Two of these join the rear panel of a microplate sealer's cabinet to the bulkhead in front, and hold the two plates 339 mm apart, face to face. At each end the plate, 3 mm thick at the panel and 8 mm at the bulkhead, has two holes for M5 screws, 9.5 mm above and below the bar's axis; on one of the bars a 40 mm pillar with an M4 stud 8 mm long also stands 45 mm from the panel's inner face, and its top, which holds the cover, must lie 55 mm above the axis. The panel with its electrical parts, about 15 N, may hang wholly from the two bars, the cover's wall is 10 mm to the side of the axis, and 160 are needed a year.

Stock flat bar of 6061 aluminium, 12 x 30 mm, needs only sawing to 339 mm, drilling and tapping.

The 30 mm height puts the top face 15 mm above the axis, where a 40 mm pillar reaches the required 55 mm. It also leaves 15 - 9.5 - 2.5 = 3 mm of metal outside each M5 thread, and the 12 mm width leaves 3.5 mm beside it.

Two screws at each end keep the bar from turning and carry the panel's weight as a couple. With half of 15 N on each bar, the upper screw at the bulkhead is pulled with at most 7.5 x 339 / 19 = 134 N, which is little for an M5. The threads are 14 mm deep, room for an M5 x 16 through the panel and an M5 x 20 through the bulkhead.

The M4 thread for the pillar, 9 mm deep, is in both bars. One of them does not use it, but the shop then makes and stocks a single part.

The model, in OpenSCAD:

```openscad
// Tie bar. It lies along y with z up; y = 0 is the panel's outer face, so the bar starts at y = 3, the panel's inner face.

$fn = 96;

PITCH = [[4, 0.7], [5, 0.8]];
CAB_D = 350;
PANEL_T = 3;
BULK_T = 8;
BULK_Y = CAB_D - BULK_T;
TIE_W = 12;
TIE_H = 30;
TIE_PITCH = 19;
CUPS = [[-87, 35], [101, 48]];
eps = 0.01;

// A hole down from z = 0, open at the top.
module drill(d, depth) {
    translate([0, 0, -depth])
        cylinder(d = d, h = depth + eps);
}

// Blind threads, drilled three pitches deeper.
module tap(m, depth) {
    pitch = lookup(m, PITCH);
    drill(m, depth);
    drill(m - pitch, depth + 3 * pitch);
}

difference() {
    translate([-TIE_W / 2, PANEL_T, -TIE_H / 2])
        cube([TIE_W, BULK_Y - PANEL_T, TIE_H]);

    for (z = [-TIE_PITCH / 2, TIE_PITCH / 2]) {
        translate([0, PANEL_T, z])
            rotate([90, 0, 0])
                tap(5, 14);
        translate([0, BULK_Y, z])
            rotate([-90, 0, 0])
                tap(5, 14);
    }

    translate([0, CUPS[1][1], TIE_H / 2])
        tap(4, 9);
}
```
